Two pins 950 mm apart, one on a robot's crank and one on the tail of its upper arm, must be kept at that distance while both swing. Each pin sits in a fork 52 mm wide and carries a spherical roller bearing of 40 x 80 x 23 mm, with lip seals 8 mm wide beside it: 50 x 72 on one side and 50 x 80 on the other. The pull or push reaches 60 kN at the drive's peak torque, the place is dusty and splashed, and the yearly need is 300.

The load runs straight from pin to pin, so a straight bar with an eye at each end is enough. It is ductile iron, cast flat with cored eyes.

The bar is 72 x 38 mm with an 11 mm pocket in each face, which makes an I section of about 1,800 mm². At 60 kN it works at 33 MPa. Euler's load for the weak direction is about 280 kN, so it will not buckle.

The eyes are 124 mm across and 45 mm wide, which leaves 3.5 mm to each side of the fork. Each is bored from one side: 79.98 mm for the outer ring and the larger seal, then 72 mm for the smaller seal. The step is the bearing's shoulder, and a circlip groove holds the ring on its other side. Both eyes are bored from the same face, each while the other is screwed down.

CAD program (build123d, mm):

```python
"""Parallel rod."""

import math
from collections import namedtuple
from build123d import *

LOWER_ARM = 950
DRAFT = 1.5
STOCK, EYE_STOCK = 4, 3  # on machined faces of castings
LEAD = 1
SEAT_FIT = 0.02
PITCH = {3: 0.5, 4: 0.7, 5: 0.8, 6: 1, 8: 1.25, 10: 1.5, 12: 1.75, 16: 2, 20: 2.5}
Eye = namedtuple("Eye", "bore outside width collar lip seal shank grip boss washer screw")
BIG_EYE, SMALL_EYE = Eye(40, 80, 23, 50, 72, 8, 44, 48, 124, 100, 12), Eye(25, 52, 18, 35, 47, 7, 30, 28, 80, 62, 10)  # 22208, 22205
CLIP_ROOM = 3
CIRCLIPS = {BIG_EYE: (83.5, 2.5, 7), SMALL_EYE: (55, 2, 4.7)}  # DIN 472: groove, thickness, width


def outline(corners, at=Plane.XY, inset=0.0):
    """A face through corners (a, b) or (a, b, radius), its sides moved in by inset."""
    points = [Vector(c[0], c[1]) for c in corners]
    hand = math.copysign(1, sum(p.cross(q).Z for p, q in zip(points, points[1:] + points[:1])))
    bends = []
    for k, corner in enumerate(corners):
        come, go = (points[k] - points[k - 1]).normalized(), (points[(k + 1) % len(points)] - points[k]).normalized()
        turn = math.atan2(come.cross(go).Z, come.dot(go))
        tip = points[k] + Vector(0, 0, hand).cross(come + go).normalized() * (inset / math.cos(turn / 2))
        radius = max(corner[2] - inset * math.copysign(1, turn * hand), 1) if len(corner) > 2 and corner[2] else 0
        leg = radius * math.tan(abs(turn) / 2)
        bends.append([tip - come * leg, tip + (go - come).normalized() * radius * (1 / math.cos(turn / 2) - 1), tip + go * leg] if radius else [tip])
    sides = []
    for bend, following in zip(bends, bends[1:] + bends[:1]):
        sides += [Edge.make_three_point_arc(*bend)] if len(bend) == 3 else []
        sides.append(Edge.make_line(bend[-1], following[0]))
    return at * Face(Wire(sides))


def box_corners(a0, a1, b0, b1, radius=0):
    return [(a0, b0, radius), (a1, b0, radius), (a1, b1, radius), (a0, b1, radius)]


def half_section(points):
    """The half section of a round piece, from (diameter, z) or (diameter, z, radius)."""
    return outline([(d / 2, *rest) for d, *rest in points], Plane.XZ)


def flank(y, x=0, z=0, way=None):
    """A plane square to the arm's pivots, looking away from the middle unless told."""
    return Plane((x, y, z), (1, 0, 0), (0, way or math.copysign(1, y), 0))


def side_view(y):
    return Plane.XZ.offset(-y)


def lean(height):
    return abs(height) * math.tan(math.radians(DRAFT))


def slab(corners, start, end, edge=0, parting=None, view=side_view):
    """A cast plate, drafted away from its parting (its start, if none is given), with rounded free edges."""
    parting = start if parting is None else parting
    with BuildPart() as plate:
        loft([outline(corners, view(h), lean(h - parting)) for h in sorted({start, parting, end})], ruled=True)
        for h in {start, end} - {parting} if edge else ():
            fillet([e for e in plate.edges() if abs(view(h).to_local_coords(e.center()).Z) < 0.001], edge)
    return plate.part


def round_body(points, at=Plane.XY):
    with BuildPart() as body:
        revolve(half_section(points), Axis.Z)
    return at.location * body.part


def boss(at, diameter, start, end, edge=4, parting=None):
    """A cast boss on the plane's axis, drafted away from its parting (its start, if none is given)."""
    if parting is None:
        return round_body([(0, start), (diameter, start), (diameter - 2 * lean(end - start), end, edge), (0, end)], at)
    return round_body([(0, start), (diameter - 2 * lean(start - parting), start, edge), (diameter, parting), (diameter - 2 * lean(end - parting), end, edge), (0, end)], at)


PAD_CORNER = 10
DRILL_POINT = 140
Seat = namedtuple("Seat", "at d depth cored fit stock", defaults=(0, 0, False, STOCK + 1))  # a faced boss, or a bore; a fit has a lead-in
Spigot = namedtuple("Spigot", "at d depth around")  # an outside pilot, cleared out to "around"
Pad = namedtuple("Pad", "at length width depth stock", defaults=(0, STOCK + 1))  # a flat, or a pocket with the cutter's corners
Groove = namedtuple("Groove", "at d width bore")  # for a circlip, above its plane
Tapped = namedtuple("Tapped", "at spots d depth through pitch", defaults=(False, None))


def drill_shape(d, depth, stock=0, angle=DRILL_POINT):
    return [(0, stock), (d, stock), (d, -depth), (0, -depth - d / 2 / math.tan(math.radians(angle / 2)))]


def machine(features):
    """Cuts seats, pads and holes in the piece that is being built."""
    cutters = []
    for f in features:
        if isinstance(f, Pad):
            cutters.append(extrude(outline(box_corners(-f.length / 2, f.length / 2, -f.width / 2, f.width / 2, PAD_CORNER), f.at.offset(-f.depth)), f.depth + f.stock, f.at.z_dir, mode=Mode.PRIVATE))
            continue
        if isinstance(f, Seat):
            mouth = [(f.d + 2 * LEAD, f.stock), (f.d + 2 * LEAD, 0), (f.d, -LEAD)][not f.stock:] if f.fit else [(f.d, f.stock)]
            shape = [(0, f.stock), *mouth, (f.d, -f.depth), (0, -f.depth)]
        elif isinstance(f, Spigot):
            shape = [(f.d - 2 * LEAD, 0), (f.around, 0), (f.around, -f.depth), (f.d, -f.depth), (f.d, -LEAD)]
        elif isinstance(f, Groove):
            shape = box_corners(0, f.d, 0, f.width)
        elif isinstance(f, Tapped):
            pitch = f.pitch or PITCH[f.d]
            shape = [(0, 1), (f.d, 1), (f.d, -f.depth - 2 * pitch), (0, -f.depth - 2 * pitch)] if f.through else [(0, 1), (f.d, 1), (f.d, -f.depth), (f.d - pitch, -f.depth), *drill_shape(f.d - pitch, f.depth + 2 * pitch)[2:]]
        elif f.cone:
            shape = [(0, 0), (f.cone, 0), (f.d, (f.d - f.cone) / 2), *drill_shape(f.d, f.depth)[2:]]
        elif f.sink:
            shape = [(0, f.stock), (f.sink[0], f.stock), (f.sink[0], -f.sink[1]), (f.d, -f.sink[1]), *drill_shape(f.d, f.depth)[2:]]
        else:
            shape = drill_shape(f.d, f.depth, f.stock, f.point)
        cutter = round_body(shape)
        cutters += [f.at.location * Pos(*spot) * cutter for spot in getattr(f, "spots", [(0, 0)])]
    add(cutters, mode=Mode.SUBTRACT)


def eye_width(eye):
    return eye.width + 2 * (eye.seal + CLIP_ROOM)


def eye_cuts(eye, x, z, way, cored=True):
    """A rod's eye: both faces, the bearing's seat from the side "way" with its circlip groove, and the shoulder's bore, which takes the inner seal."""
    mouth, hole = flank(way * eye_width(eye) / 2, x, z), eye_core(eye) * cored
    faces = [Seat(flank(s * eye_width(eye) / 2, x, z), eye.boss + 6, cored=hole) for s in (-1, 1)] if cored else []
    lip, (groove, clip, _) = eye.seal + CLIP_ROOM, CIRCLIPS[eye]
    return [*faces, Seat(mouth, eye.outside - SEAT_FIT, eye.width + lip, hole, True, 0), Seat(mouth.offset(-eye.width - lip), eye.lip, lip + 0.5, hole, True, 0), Groove(mouth.offset(-lip), groove, clip + 0.15, eye.outside)]


def eye_boss(eye, x, z):
    return boss(flank(0, x, z), eye.boss, -eye_width(eye) / 2 - EYE_STOCK, eye_width(eye) / 2 + EYE_STOCK, 7, 0)


def eye_core(eye):
    return eye.lip - 2 * STOCK


def eye_cores(eye, places):
    return Compound([boss(flank(0, x, z), eye_core(eye) + 2, -45, 45, 0, 0) for x, z in places])


def parallel_rod_skin():
    with BuildPart() as rod:
        add(slab(box_corners(-36, 36, 0, LOWER_ARM, 10), -19, 19, 6, 0))
        for side in (-1, 1):  # I section
            add(slab(box_corners(-21, 21, 95, LOWER_ARM - 95, 20), side * 22, side * 8, 5), mode=Mode.SUBTRACT)
        add([eye_boss(BIG_EYE, 0, z) for z in (0, LOWER_ARM)])
    return rod.part


def parallel_rod_room():
    return eye_cores(BIG_EYE, [(0, 0), (0, LOWER_ARM)])


def parallel_rod_cuts():
    return eye_cuts(BIG_EYE, 0, 0, -1) + eye_cuts(BIG_EYE, 0, LOWER_ARM, -1)


with BuildPart() as rod:
    add(parallel_rod_skin())
    add(parallel_rod_room(), mode=Mode.SUBTRACT)
    machine(parallel_rod_cuts())

result = rod.part
```
